- Encloses a foam-insulated tube cooler on the deck of a lab robot, and stops its drawer.
- Datum: deck top z = 0; x = 0 at the drawer's middle; y = 0 at the cooler's front end, rearward positive.
- Cooler: up to z = 114. Foam reaches x = 45 on the right, x = -76 on the left and y = 354.
- Drawer: 48 mm wide, underside at z = 50, capped tubes up to z = 105. Shut, its front panel's back is at y = -4.
- A hook on the drawer, 107.5 mm high, must meet a wall face at y = -1.5, with up to 30 N.
- Pipette tips with 7 mm collars enter tubes at x = ±11, y = 52 to 214 in steps of 18.
- Free deck: x = -117 to 83, back to posts at y = 526. It has M4 threads at x = -110 and 58, y = 76 and 446.
- Wiped with 70% ethanol, lit by UV.
- 300 a year.

This is a light housing with one loaded edge, so 1.5 mm aluminium sheet is enough. It is laser-cut and bent from one piece: the sides fold down and out into 16 mm feet for four screws, and front and rear fold down from the roof. No seam needs welding. Powder coating gives a face that can be wiped.

The front has only 4 mm between drawer panel and cooler. Its inside face lies at y = -1.5, where the hook must stop, which leaves 1 mm to the panel.

The drawer's opening is 52 mm wide, 2 mm clear on each side, and runs from z = 48 to 105.5. With its top at z = 105 the hook would overlap the edge by 2.5 mm, but capped tubes that reach z = 105 would have no clearance and rub on the coated edge. The extra 0.5 mm clears them and still leaves the hook 2 mm. The edge lies 10.5 mm under the roof's fold, which stiffens it against the 30 N.

The roof's underside is 0.5 mm above the cooler. Twenty 10 mm holes leave 1.5 mm round each tip's collar.

The part in FreeCAD (millimetres):

```python
"""Cold cover. The brief's datum lies at x = -291, y = 94, z = 126 here."""

import math

import FreeCAD as App
import Part
from FreeCAD import Vector

SKIN = 1.5
DECK = 126
PITCH = 9
COLD, COLD_TOP = (-391, -243, 91, 600), 242
COLD_SCREWS = [(x, y) for x in (COLD[0] - 10, COLD[1] + 10) for y in (170, 540)]
COOLER = (-291, 290)
BED_Z = 166
BED_T = 10
RACK_Z = BED_Z + BED_T
BAY_MOUTH = 231.5  # 0.5 over the capped tubes, 2 under the hook's top
TUBES = [(x, 2 * PITCH * k - 144) for x in (-11, 11) for k in range(10)]


def block(x0, x1, y0, y1, z0, z1):
    return Part.makeBox(x1 - x0, y1 - y0, z1 - z0, Vector(x0, y0, z0))


def bore(d, z0, z1, points, at=(0, 0)):
    return [Part.makeCylinder(d / 2, z1 - z0, Vector(x + at[0], y + at[1], z0)) for x, y in points]


def rect(a0, a1, b0, b1, r=0):
    return [(Vector(a, b, 0), r) for a, b in ((a0, b0), (a1, b0), (a1, b1), (a0, b1))]


def layer(corners, axis, a, b):
    """Extrudes right-angled corners, each a point and its radius, from a to b along x (drawn in y, z) or y (drawn in x, z)."""
    if axis == "x":
        corners = [(Vector(a, p.x, p.y), r) for p, r in corners]
        way = Vector(b - a, 0, 0)
    else:
        corners = [(Vector(p.x, a, p.y), r) for p, r in corners]
        way = Vector(0, b - a, 0)
    edges = []
    for i, (p, r) in enumerate(corners):
        before = corners[i - 1][0]
        after, after_r = corners[(i + 1) % len(corners)]
        u = (before - p).normalize()
        v = (after - p).normalize()
        if r:
            middle = p + (u + v) * (r * (1 - math.sqrt(0.5)))
            edges.append(Part.Arc(p + u * r, middle, p + v * r).toShape())
        edges.append(Part.LineSegment(p + v * r, after - v * after_r).toShape())
    return Part.Face(Part.Wire(edges)).extrude(way)


def fold(path, t, axis, a, b):
    """Bent sheet: the metal lies left of a right-angled path; inside radii are one thickness."""
    points = [Vector(x, y, 0) for x, y in path]
    ways = [(q - p).normalize() for p, q in zip(points, points[1:])]
    normals = [Vector()] + [Vector(-w.y, w.x, 0) * t for w in ways] + [Vector()]
    other = [p + m + n for p, m, n in zip(points, normals, normals[1:])]
    lefts = [u.cross(v).z > 0 for u, v in zip(ways, ways[1:])]
    radii = [0] + [2 * t if left else t for left in lefts] + [0]
    other_radii = [0] + [t if left else 2 * t for left in lefts] + [0]
    corners = list(zip(points, radii)) + list(zip(other, other_radii))[::-1]
    return layer(corners, axis, a, b)


def hat(x0, x1, y0, y1, top, t=SKIN):
    """A cover with two feet on the base plate and its front folded down."""
    foot = DECK + t
    cover = fold([(x1 + 16, foot), (x1, foot), (x1, top), (x0, top), (x0, foot), (x0 - 16, foot)], t, "y", y0 + 4, y1)
    front = fold([(y0 + 10, top), (y0, top), (y0, DECK + 1)], t, "x", x0 + 4, x1 - 4)
    return cover.multiFuse([front, block(x0, x1, y0, y0 + t, DECK + 1, top - 4)])


back = fold([(COLD[3] + 4, DECK + 1), (COLD[3] + 4, COLD_TOP), (COLD[3] - 10, COLD_TOP)], SKIN, "x", COLD[0] + 4, COLD[1] - 4)
body = hat(*COLD, COLD_TOP).fuse(back).removeSplitter()

cuts = [layer(rect(COOLER[0] - 26, COOLER[0] + 26, RACK_Z - 2, BAY_MOUTH, 2), "y", COLD[2], COLD[2] + SKIN)]
cuts += bore(10, COLD_TOP - SKIN, COLD_TOP, TUBES, COOLER)
cuts += bore(4.5, DECK, DECK + SKIN, COLD_SCREWS)

result = body.cut(cuts).removeSplitter()
Part.show(result)
```
